On a hand-operated gas valve, this part clamps the diaphragm's rim, guides the threaded spindle and carries a lock plate. It stays on the air side. Heights are from the rim's upper face.

- Diaphragm: rim 16.5 mm inside, 18.8 mm outside; the middle domes up 0.6 mm.
- Nut: lowered from above over this part. It has a 16.2 mm bore and presses down 2.5 mm up.
- Spindle: M12 × 3 thread, 9 mm long, its lower end 4.05 mm up when open. A quarter turn lowers it 0.75 mm. A 7.1 mm shank rises from it to the handle. The spindle must not wind out upward.
- Under the spindle: a pusher and disc springs, 10 mm across.
- Lock plate: 3.5 mm thick, underside 14.55 mm up, with an 11 mm square hole of 2.6 mm corner radius. It must not turn.
- Panel mounting: an M16 × 1 outside thread, from 7 mm up to the lock plate.
- The shut spindle pushes up with 270 N.
- 1,000 a year, −10 to 60 °C.

The bonnet stacks three jobs on one axis, so it is turned from bar, and only the square at the top is milled. No gas touches it. That allows 303, which cuts faster than 316L; it is passivated afterwards.

At the bottom, an 18.8 mm flange presses on the diaphragm's rim. A recess 16.5 mm wide and 0.8 mm deep gives the dome room. The flange is 2.5 mm high, and everything above it is 16 mm or less, so the nut passes over.

The spindle goes in from below, through a 12.4 mm bore that also holds the disc springs. The M12 × 3 thread ends at a plain 9 mm hole. The shank passes it but the thread can't, which keeps the spindle in.

The narrowest neck is 14.5 mm outside and 12.4 mm inside, or 44 mm². The spindle's 270 N makes 6 MPa there.

The lock plate rests on the shoulder of the 16 mm part, which carries an M16 × 1 thread. A 10.9 mm square keeps the plate from turning, with 0.05 mm of play per side.

CAD program (FreeCAD, mm):

```python
"""Manual bonnet."""

import FreeCAD as App
import Part
from FreeCAD import Vector


class Thread:  # on the piece's own z axis
    def __init__(self, d, pitch, start, end):
        self.d = d
        self.pitch = pitch
        self.start = start
        self.end = end


EDGE = 0.3
FIT = 0.05
PLAY = 0.2
FOIL = 0.15
DOME = 0.6
RIM_D = 18.8
CHAMBER_D = 16.5
DOME_ROOM = 0.8
BUTTON_H = 2
BUTTON_RISE = DOME + FOIL
MANUAL_LIP = 25.5
BONNET_Z, BONNET_FLANGE, BONNET_NECK_D = MANUAL_LIP + FOIL, 2.5, 14.5
SQUARE_AF = 11  # keys the lock plate to the bonnet
PLATE_Z, PLATE_H = 40.2, 3.5
PANEL_THREAD = Thread(16, 1, 7, PLATE_Z - BONNET_Z)
SPINDLE_THREAD = Thread(12, 3, 0, 9)  # self-locking at 5.4 degrees
WASHER_STACK = 1.45
SPINDLE_Z = MANUAL_LIP + BUTTON_RISE + BUTTON_H + WASHER_STACK
BONNET_THREAD = Thread(SPINDLE_THREAD.d, SPINDLE_THREAD.pitch, SPINDLE_Z - BONNET_Z, 13.5)
PLATE_INSIDE_R = 2.6


def steps(*rows):
    """Diameters along z, each given with the height at which it ends."""
    start = 0
    cylinders = []
    for d, end in rows:
        cylinders.append(Part.makeCylinder(d / 2, end - start, Vector(0, 0, start)))
        start = end
    return cylinders[0].multiFuse(cylinders[1:])


def circles(piece, *places):
    """The round edges at these diameters and heights."""
    return [e for e in piece.Edges if isinstance(e.Curve, Part.Circle) for d, z in places
            if abs(e.Curve.Radius - d / 2) < 1e-4 and (e.Curve.Center - Vector(0, 0, z)).Length < 1e-4]


def tap_drill(thread):
    return thread.d - thread.pitch


top = PANEL_THREAD.end + PLATE_H
body = steps((RIM_D, BONNET_FLANGE), (BONNET_NECK_D, PANEL_THREAD.start), (PANEL_THREAD.d, PANEL_THREAD.end))

side = SQUARE_AF - 2 * FIT
square = Part.makeBox(side, side, top, Vector(-side / 2, -side / 2, 0))
uprights = [e for e in square.Edges if e.BoundBox.ZLength > top / 2]
square = square.makeFillet(PLATE_INSIDE_R, uprights)
body = body.fuse(square).removeSplitter()

bores = steps((CHAMBER_D, DOME_ROOM), (BONNET_THREAD.d + 2 * PLAY, BONNET_THREAD.start), (BONNET_THREAD.d, BONNET_THREAD.end), (tap_drill(BONNET_THREAD), top))
body = body.cut(bores).removeSplitter()

result = body.makeChamfer(EDGE, circles(body, (PANEL_THREAD.d, PANEL_THREAD.end), (RIM_D, BONNET_FLANGE)))
Part.show(result)
```
